A mower's cutter sits in a round cup that the owner turns to set the height. The cup screws up and down in a drum, and drum and cup float together over bumps. One ring under the drum must do three jobs. Heights are from the lawn with the unit down; radii from its axis.

- Clamp a rubber wiper, 1.5 mm thick, 65.4 mm inside and 83 mm outside, against the drum's end at z 76.2.
- Stop the float after 15 mm: the chassis underside is at z 90, outside an opening of radius 51.6.
- Stop the height setting when the flat top of the guard under the cup reaches z 69.
- Drum: three bosses on radius 45.5, tapered to 7.45 mm across where they end at z 75, with 2.3 mm pilot holes.
- Cup: up to 67 mm across, turns and slides through.
- The chassis opening must stay open to shed grass.
- 80 N upward. Wet, dirty. 100,000 a year.

Three jobs lie at three radii, so the ring has a sleeve, a flange and ears.

The flange's top is at z 75, level with the bosses. That leaves 1.2 mm for the 1.5 mm wiper, so it is squeezed by a fifth however hard the screws are driven. The sleeve reaches down to z 69, where the guard meets it at the highest cut. Its bore of about 67.7 mm clears the cup.

Three ears, 12 mm wide, reach out to radius 56.5 and meet the chassis after 15 mm. A full disc would stop the float as well, but would close the opening and hold grass.

The ears are the weak place. If one takes all 80 N at radius 54, the section through its screw hole, 8.8 × 2.5 mm, sees 80 × 8.5 / 9.2 = 74 MPa. So I mould the ring in glass-filled nylon, and the ears go on the list for a load test.

The part in CadQuery (millimetres):

```python
"""Gland."""

import cadquery as cq

SMALL_CLEAR = 3.2
CUT_HEIGHTS = (20, 30, 40, 50)
FLOAT = 15  # free rise of the cutting unit
FLOOR_Z = 90
GUARD_Z = 19
CUP_R = 33.5
DRUM_BORE = 39.3
DRUM_R = 42.6
COLUMN_R = 45.5
TOWER_R = 54.5
GLAND_Z = FLOOR_Z - FLOAT


def make_gland():
    inner, foot = CUP_R + 0.3, CUT_HEIGHTS[-1] + GUARD_Z
    # it clamps the wiper and stops the height setting; its three ears stop the float, and leave the chassis opening free between them
    gland = (
        cq.Workplane("XZ")
        .polyline([
            (inner, foot),
            (inner + 2.4, foot),
            (inner + 2.5, GLAND_Z - 2.5),
            (DRUM_R - 0.3, GLAND_Z - 2.5),
            (DRUM_R - 0.2, GLAND_Z),
            (inner + 0.1, GLAND_Z),
        ])
        .close()
        .revolve(360, (0, 0), (0, 1))
    )

    x0, x1 = DRUM_BORE - 2, TOWER_R + 2
    ear = (
        cq.Workplane("XY", origin=((x0 + x1) / 2, 0, GLAND_Z))
        .placeSketch(cq.Sketch().rect(x1 - x0, 12).vertices().fillet(2))
        .extrude(-2.5, taper=1)
    )
    for k in range(3):
        gland = gland.union(ear.rotate((0, 0, 0), (0, 0, 1), 120 * k))

    holes = (
        cq.Workplane("XY", origin=(0, 0, foot))
        .polarArray(COLUMN_R, 0, 360, 3)
        .circle(SMALL_CLEAR / 2)
        .extrude(GLAND_Z + 1 - foot)
    )
    return gland.cut(holes)


result = make_gland()
```
